Needed: the see-through upper half of a hamster cage, 50,000 a year at low cost. Heights are from the table, positions from the cage's centre.

- Tray rim: 459.2 × 326.2 mm at its lower edge (64 mm up), leaning in 8°; top at 76 mm.
- Inside, a wheel reaches 126 mm up. Overall height: 210 mm at most.
- At each end a clip's 20 mm wide knuckle grips a 4 mm pin, 227.5 mm out and 93 mm up; 40 N upward pull.
- Roof door, centred 40 mm left: 256 × 180 mm on the centres of its 2.5 mm wire, hinged along the front. It opens past upright and rests on two cross wires, 47 mm either side of its middle. A finger lifts its rear grip.
- Two catches, 65 mm either side of the door's middle and 7.5 mm behind its rear wire, have 5 mm snap pins gripping 8.1 mm. The roof lies 3.8 mm above their seats. Under each catch's tail, 13 mm behind its pin, a round pip of 1.5 mm radius clicks 0.8 mm deep into the roof.
- Door push: 10 N.

Clear and cheap points to polystyrene, injection moulded. It bears only about 1% of strain, so nothing here is a spring: the pins, hooks and bosses are stiff, and the mating pieces flex.

The flange lies on the tray's rim, and the skirt centres it with 1 mm of play. Fins stiffen the flange's corners. The wall is 2.4 mm, because the melt must run round the door's opening to the far end.

The door lies on ribs in a recess 9.5 mm deep, with a well for the fingertip and a slope for the open door. Three hooks hold its hinge wire; noses on the outer two overlap it by 0.7 mm and stop it sliding out. Rings under the ledge keep teeth off the catches' barbs.

A window under each hook and each clip pin lets the mould pull straight, without slides. With 40 N over its 20.6 mm span, a pin sees about 16 MPa.

CAD program (CadQuery, mm):

```python
"""Hood."""

from math import asin, degrees, radians, sqrt, tan
import cadquery as cq

LENGTH, WIDTH, CORNER = 466, 333, 46
END_BOW, SIDE_BOW = 8, 7
RIM_Z = 76
LIP_Z = 64
RIM_ROUND = 4
HOOD_WALL, SKIRT_DRAFT = 2.4, 3  # a wall in which the melt runs round the door's opening to the far end
FLANGE_Z, ROOF_Z, ROOF_ROUND = RIM_Z + HOOD_WALL, 185, 12
DOME = [(RIM_Z - 4, 10.5, 35), (130, 17, 32), (ROOF_Z, 30, 28)]
FIN_H, FIN_T, FIN_INSET = 23, 2.4, 3
SIDE_LUG_X, SIDE_LUG_W, SIDE_LUG_ROUND = (-112, -3, 50, 156), 13, 4.5
END_LUG_Y, END_LUG_W, END_LUG_ROUND = 66, 15, 3
LUG_H, LUG_INSET, LUG_DRAFT = 12, 4.5, 6
CLIP_W = 20
CLIP_PLAY = 0.3
PIN_X, PIN_Z, PIN_D = -5.5, 93, 4  # between the cheeks of the hood's bracket
CHEEK_T, CHEEK_Z, CHEEK_INSET = 2.6, 97, 1.2
DOOR_X, DOOR_L, DOOR_W, DOOR_R = -40, 256, 180, 6
FRAME_D = 2.5
CROSS_D = 2.5
CROSS_Z = (FRAME_D + CROSS_D) / 2
DOOR_OPEN = 165
RECESS, RECESS_DRAFT, RECESS_ROUND, SIDE_GAP, END_GAP = 9.5, 3, 3, 13.5, 2.5
LEDGE_W, SCALLOP_R, SCALLOP_OUT = 5, 26, 10
WELL_R, WELL_Y, WELL_DEPTH, WELL_ROUND = 11.5, 10.5, 7, 5  # room for a fingertip under the grip
BED_FROM, BED_TO = 5, 45  # the slope that the open door lies on, from the hinge wire
NEAR_REST_X, FAR_REST_X, REST_H, REST_T = (-60, 60), (-100, -38, 38, 100), 3, 1.4  # ribs that the shut door lies on
HINGE_X, HINGE_W, HINGE_T, HINGE_PLAY = (-91, 0, 91), 15, 2.4, 0.2
HINGE_NOSE, HINGE_LEAD = 0.7, 2
LEDGE_Z = ROOF_Z - RECESS
DOOR_Z = LEDGE_Z + REST_H + FRAME_D / 2
CATCH_X, CATCH_Y = 65, 7.5  # from the middle of the door's far wire
CATCH_PIN_D = 5
CATCH_PLAY = 0.1
BOSS_D, GUARD_BORE, GUARD_H = 9, 6.8, 3.2  # the guard keeps the animal's teeth off the barbs
PIP_Y, PIP_R, PIP_DEPTH = 13, 1.5, 0.8  # under the tail, deeper than the catch can rock in its play
UP = (True, True, False)


def plan(z, inset, corner):
    """The cage's outline at one level: four bowed sides and round corners."""
    a, b = LENGTH / 2 - inset, WIDTH / 2 - inset
    x, y = a - END_BOW, b - SIDE_BOW
    outline = (
        cq.Workplane("XY", origin=(0, 0, z))
        .moveTo(x, -y)
        .threePointArc((a, 0), (x, y))
        .threePointArc((0, b), (-x, y))
        .threePointArc((-a, 0), (-x, -y))
        .threePointArc((0, -b), (x, -y))
        .close()
        .val()
    )
    return outline.fillet2D(corner, outline.Vertices())


def on_skirt(heading, along):
    """A place on the skirt's outline, x pointing outward: heading 0 or 180 for an end, 90 or 270 for a side."""
    if heading % 180:
        reach, half, bow = WIDTH / 2, LENGTH / 2 - END_BOW, SIDE_BOW
    else:
        reach, half, bow = LENGTH / 2, WIDTH / 2 - SIDE_BOW, END_BOW
    r = (half**2 + bow**2) / (2 * bow)
    return (
        cq.Location((0, 0, 0), (0, 0, 1), heading)
        * cq.Location((reach - r, 0, 0))
        * cq.Location((0, 0, 0), (0, 0, 1), degrees(asin(along / r)))
        * cq.Location((r, 0, 0))
    )


def placed(part, places):
    """Copies of a part at several places."""
    return cq.Workplane("XY").newObject([part.val().moved(place) for place in places])


def flare(base, width, depth, height, draft):
    """A block on the workplane base that widens toward its other end."""
    growth = 2 * abs(height) * tan(radians(draft))
    return base.rect(width, depth).workplane(offset=height).rect(width + growth, depth + growth).loft()


WIRE_ROOM, WIRE_FLOOR = FRAME_D / 2 + HINGE_PLAY, LEDGE_Z - DOOR_Z
TO_ROOF, TO_UNDERSIDE = ROOF_Z - DOOR_Z - WIRE_ROOM, WIRE_FLOOR - HOOD_WALL - WIRE_ROOM
END_LUGS = [on_skirt(heading, y) for heading in (0, 180) for y in (-END_LUG_Y, END_LUG_Y)]
SIDE_LUGS = [on_skirt(heading, way * x) for heading, way in ((90, -1), (270, 1)) for x in SIDE_LUG_X]
CLIPS = [on_skirt(heading, 0) for heading in (0, 180)]
DOOR = cq.Location((DOOR_X, 0, DOOR_Z))
HINGES = [DOOR * cq.Location((x, -DOOR_W / 2, 0)) for x in HINGE_X]
CATCHES = [DOOR * cq.Location((x, DOOR_W / 2 + CATCH_Y, WIRE_ROOM)) for x in (-CATCH_X, CATCH_X)]


def rim(inset, top, lean, below=0):
    """The turned-down rim as a block up to the height top."""
    low, high = (inset + (z - LIP_Z) * tan(radians(lean)) for z in (LIP_Z - below, top))
    block = cq.Solid.makeLoft([plan(LIP_Z - below, low, CORNER - low), plan(top, high, CORNER - high)])
    return cq.Workplane(obj=block).faces(">Z").edges().fillet(RIM_ROUND + top - RIM_Z)


def lug(width, radius, skin):
    """An arched lug between the hood's wall and the edge of its flange, shrunk by skin."""
    return (
        cq.Workplane("XY", origin=(-LUG_INSET - skin - 10, 0, RIM_Z - 2 - skin))
        .rect(20, width - 2 * skin)
        .extrude(LUG_H + 4, taper=LUG_DRAFT)
        .faces(">Z")
        .edges("|X")
        .fillet(radius - skin)
    )


def seat_outline(z, out):
    """The outline of the door's seat with its scallop at one level, grown by out."""
    x, y = DOOR_L / 2 + END_GAP + out, DOOR_W / 2 + SIDE_GAP + out
    r, middle = SCALLOP_R + out, DOOR_W / 2 + SIDE_GAP + SCALLOP_OUT - SCALLOP_R
    mouth = sqrt(r**2 - (y - middle) ** 2)
    outline = (
        cq.Workplane("XY", origin=(DOOR_X, 0, z))
        .moveTo(mouth, y)
        .threePointArc((0, middle + r), (-mouth, y))
        .lineTo(-x, y)
        .lineTo(-x, -y)
        .lineTo(x, -y)
        .lineTo(x, y)
        .close()
        .val()
    )
    return outline.fillet2D(DOOR_R + 2 + out, [v for v in outline.Vertices() if abs(v.X - DOOR_X) > r])


def recess(out):
    """The sunk seat of the door with the scallop and the finger well at its grip, grown by out."""
    floor, height = LEDGE_Z - out, RECESS + 3
    seat = cq.Solid.makeLoft(
        [seat_outline(floor, out), seat_outline(floor + height, out + height * tan(radians(RECESS_DRAFT)))]
    )
    well = cq.Solid.makeCone(
        WELL_R - 1 + out,
        WELL_R + out,
        WELL_DEPTH + 1,
        cq.Vector(DOOR_X, DOOR_W / 2 + WELL_Y, floor - WELL_DEPTH),
        cq.Vector(0, 0, 1),
    )
    return (
        cq.Workplane(obj=seat)
        .faces("<Z")
        .edges()
        .fillet(RECESS_ROUND - HOOD_WALL + out)
        .union(well)
        .faces("<Z")
        .edges()
        .fillet(WELL_ROUND + out)
    )


def bed(out):
    """The slope from the recess up to the roof, on which the cross wires of the open door lie, grown by out."""
    place = (
        HINGES[1]
        * cq.Location((0, 0, 0), (1, 0, 0), DOOR_OPEN)
        * cq.Location((0, (BED_FROM + BED_TO) / 2, CROSS_Z + CROSS_D / 2 + out))
    )
    return flare(
        cq.Workplane(cq.Plane(place)),
        DOOR_L + 2 * (END_GAP - 0.5 + out),
        BED_TO - BED_FROM + 2 * out,
        -2 * RECESS,
        10,
    )


def hood_form(skin, below=0):
    """The hood as a solid block, shrunk by skin."""
    dome = cq.Solid.makeLoft([plan(min(z, ROOF_Z - skin), inset + skin, corner - skin) for z, inset, corner in DOME])
    form = cq.Workplane(obj=dome).faces(">Z").edges().fillet(ROOF_ROUND - skin).cut(recess(skin))
    brink = form.faces(">Z").val().innerWires()[0].Edges()
    return (
        form.newObject(brink)
        .fillet(RECESS_ROUND - skin)
        .cut(bed(skin))
        .union(rim(skin, FLANGE_Z - skin, SKIRT_DRAFT, below))
        .union(placed(lug(SIDE_LUG_W, SIDE_LUG_ROUND, skin), SIDE_LUGS))
        .union(placed(lug(END_LUG_W, END_LUG_ROUND, skin), END_LUGS))
    )


def fin():
    """A fin, which stiffens a corner of the flange."""
    return (
        cq.Workplane("XY", origin=(-FIN_INSET - 9, 0, RIM_Z - 1))
        .rect(18, FIN_T)
        .extrude(FIN_H + 3, taper=1)
    )


def cheeks():
    """The two sides of the bracket that a side clip hangs in."""
    return (
        cq.Workplane("XY", origin=(-CHEEK_INSET - 8, 0, RIM_Z - 4))
        .pushPoints([(0, s * ((CLIP_W + CHEEK_T) / 2 + CLIP_PLAY - 0.2)) for s in (-1, 1)])
        .rect(16, CHEEK_T)
        .extrude(CHEEK_Z - RIM_Z + 4, taper=0.6)
        .faces(">Z")
        .edges(">X")
        .fillet(PIN_D)
    )


def pin_window():
    """The slot in the flange through which the underside of a clip's pin is moulded."""
    base = cq.Workplane("XY", origin=(PIN_X, 0, PIN_Z))
    return flare(base, PIN_D + 0.4, CLIP_W + 2 * CLIP_PLAY + 0.2, RIM_Z - 5 - PIN_Z, 0.6)


def hinge_window():
    """The hinge wire's room in a lug, open toward the door; the mould's core rises through it."""
    depth = WIRE_ROOM + LEDGE_W + 1
    base = cq.Workplane("XY", origin=(0, depth / 2 - WIRE_ROOM, WIRE_ROOM))
    window = flare(base, HINGE_W + 0.6, depth, TO_UNDERSIDE - 1, 0.6)
    return window.faces(">Z").edges("<Y").fillet(FRAME_D / 2)


def hinge_lug():
    """A stiff hook over the hinge wire, tied to the recess's wall by two ribs."""
    depth = HINGE_T + 2 * WIRE_ROOM + HINGE_LEAD + 0.2
    ribs = (
        cq.Workplane("XY", origin=(0, -SIDE_GAP / 2 - WIRE_ROOM, WIRE_FLOOR))
        .pushPoints([(s * (HINGE_W / 2 - REST_T), 0) for s in (-1, 1)])
        .box(REST_T, SIDE_GAP - WIRE_ROOM, REST_H, centered=UP)
    )
    return (
        cq.Workplane("XY", origin=(0, depth / 2 - WIRE_ROOM - HINGE_T, WIRE_FLOOR))
        .rect(HINGE_W, depth)
        .extrude(WIRE_ROOM + HINGE_T - WIRE_FLOOR, taper=0.6)
        .faces(">Z")
        .edges("|X")
        .fillet(HINGE_T - 0.6)
        .union(ribs)
    )


def hinge_nose():
    """Keeps the wire in an outer lug; the door's corner springs down to pass it, so the brittle hood need not bend."""
    r, point = WIRE_ROOM, FRAME_D / 2 - HINGE_NOSE
    return (
        cq.Workplane("YZ")
        .polyline([(r, r), (r, point), (r + 0.5, point), (r + HINGE_LEAD, r)])
        .close()
        .extrude(HINGE_W / 2 - 0.3, both=True)
    )


def catch_boss():
    """The boss that a door catch turns on, and the guard round its barbs under the ledge."""
    r, bore, low = BOSS_D / 2, GUARD_BORE / 2, TO_UNDERSIDE - GUARD_H
    return (
        cq.Workplane("XZ")
        .polyline(
            [
                (0, 0),
                (r - 0.1, 0),
                (r + 0.05, TO_UNDERSIDE + 1),
                (r, low),
                (bore + 0.05, low),
                (bore, TO_UNDERSIDE),
                (0, TO_UNDERSIDE),
            ]
        )
        .close()
        .revolve(360, (0, 0, 0), (0, 1, 0))
        .faces("<Z")
        .edges(cq.selectors.RadiusNthSelector(-1))
        .fillet(0.5)
    )


corners = sorted(plan(0, 0, CORNER).Edges(), key=lambda e: e.radius())[:4]
fins = [
    cq.Location(cq.Plane(e.positionAt(0.5), e.positionAt(0.5) - e.arcCenter(), cq.Vector(0, 0, 1))) for e in corners
]
clip_pin = cq.Workplane("XZ", origin=(PIN_X, 0, PIN_Z)).cylinder(CLIP_W + CHEEK_T, PIN_D / 2)
hood = (
    hood_form(0)
    .union(placed(fin(), fins))
    .union(placed(cheeks(), CLIPS))
    .cut(hood_form(HOOD_WALL, below=1))
    .cut(placed(pin_window(), CLIPS))
    .union(placed(clip_pin, CLIPS))
)

# door opening, rests, hinge and the seats of the catches
opening = (
    cq.Workplane("XY", origin=(DOOR_X, 0, LEDGE_Z + 1))
    .rect(DOOR_L - 2 * LEDGE_W, DOOR_W - 2 * LEDGE_W)
    .extrude(-HOOD_WALL - 2)
    .edges("|Z")
    .fillet(DOOR_R)
)
rests = (
    cq.Workplane("XY", origin=(DOOR_X, 0, LEDGE_Z))
    .pushPoints([(x, s * DOOR_W / 2) for s, row in ((-1, NEAR_REST_X), (1, FAR_REST_X)) for x in row])
    .box(REST_T, 2 * LEDGE_W - 2, REST_H, centered=UP)
)
catch_bore = cq.Workplane("XY").cylinder(-2 * TO_UNDERSIDE + 1, CATCH_PIN_D / 2 + CATCH_PLAY)
pip = cq.Workplane("XZ", origin=(0, PIP_Y, TO_ROOF + PIP_R - PIP_DEPTH)).sphere(PIP_R + CATCH_PLAY)
hood = (
    hood.cut(opening)
    .union(rests)
    .union(placed(hinge_lug(), HINGES))
    .cut(placed(hinge_window(), HINGES))
    .union(placed(hinge_nose(), HINGES[::2]))
    .union(placed(catch_boss(), CATCHES))
    .cut(placed(catch_bore, CATCHES))
    .cut(placed(pip, CATCHES))
)

result = hood
```
